A servo motor hangs upright in a robot's base and drives the waist by a toothed belt; this part joins it to the waist casting and lets the belt be tensioned. Take the motor's axis and mounting face as datum. The motor is 40 mm square and weighs 0.7 kg, with a 30 mm pilot 2.5 mm high and four M4 threads on a 46 mm circle, on its diagonals. The casting offers two posts, 12 mm across with M4 threads, 36 mm to each side of the motor's axis and 3 mm nearer the waist; their ends are 3 mm above the motor's face. The belt pulls toward the waist with up to 150 N, 16 mm above that face, and needs 2 mm of adjustment each way. The base's wall is a circle of 61.5 mm radius, centred 27.3 mm from the motor toward the waist. One per robot, 1,200 a year.

Motor face and post ends are 3 mm apart, so a flat 3 mm plate fills the gap exactly. It is laser-cut from DC01, tumbled and zinc plated, with no bend and no machining.

A 30.3 mm hole fits round the motor's pilot, and four 4.5 mm holes take its screws. Two slots, 4.5 mm wide, lie over the posts and run along the line of the belt. They give the 2 mm each way. With the post screws loose, motor and plate slide together until the belt is tight.

The outline is little more than the motor, 44 mm deep, with an ear on each side that brings it to 86 mm. It clears the base's wall through the whole adjustment.

The belt pulls above the plate and so twists each ear, which is about 20 mm wide, by 150 × 16 / 2 = 1,200 N mm: 1,200 / (0.3 × 20 × 3²) = 22 MPa.

The part in CadQuery (millimetres):

```python
"""J1 motor plate."""

import math
import cadquery as cq

CLEARANCE = 4.5  # M4
PLATE = 3
MOTOR_PCD = 46  # 100 W, J1 to J3
MOTOR_PILOT = 30
J1_SLOTS = [(-36, 3), (36, 3)]  # from the motor's axis
J1_PLATE = [(-16, -16, 6), (16, -16, 6), (36, 0, 7), (36, 6, 7), (16, 16, 6), (-16, 16, 6), (-36, 6, 7), (-36, 0, 7)]
SLOT_TRAVEL = 4


def toward(start, angle, distance):
    a = math.radians(angle)
    return (start[0] + distance * math.cos(a), start[1] + distance * math.sin(a))


def arcs(outline):
    """The corners of an outline: where each arc begins, its middle and where it ends."""
    normals = [
        math.degrees(math.atan2(b[1] - a[1], b[0] - a[0]) - math.acos((a[2] - b[2]) / math.dist(a[:2], b[:2])))
        for a, b in zip(outline, outline[1:] + outline[:1])
    ]
    corners = []
    for k, (u, v, r) in enumerate(outline):
        sweep = (normals[k] - normals[k - 1]) % 360
        corners.append([toward((u, v), normals[k - 1] + turn, r) for turn in (0, sweep / 2, sweep)])
    return corners


corners = arcs(J1_PLATE)
rim = cq.Workplane("XY").moveTo(*corners[-1][2])
for start, middle, end in corners:
    rim = rim.lineTo(*start).threePointArc(middle, end)

result = (
    rim.close()
    .extrude(PLATE)
    .faces(">Z")
    .workplane(origin=(0, 0, 0))
    .hole(MOTOR_PILOT + 0.3)
    .polarArray(MOTOR_PCD / 2, 45, 360, 4)
    .hole(CLEARANCE)
    .pushPoints(J1_SLOTS)
    .slot2D(SLOT_TRAVEL + CLEARANCE, CLEARANCE, 90)
    .cutThruAll()
)
```
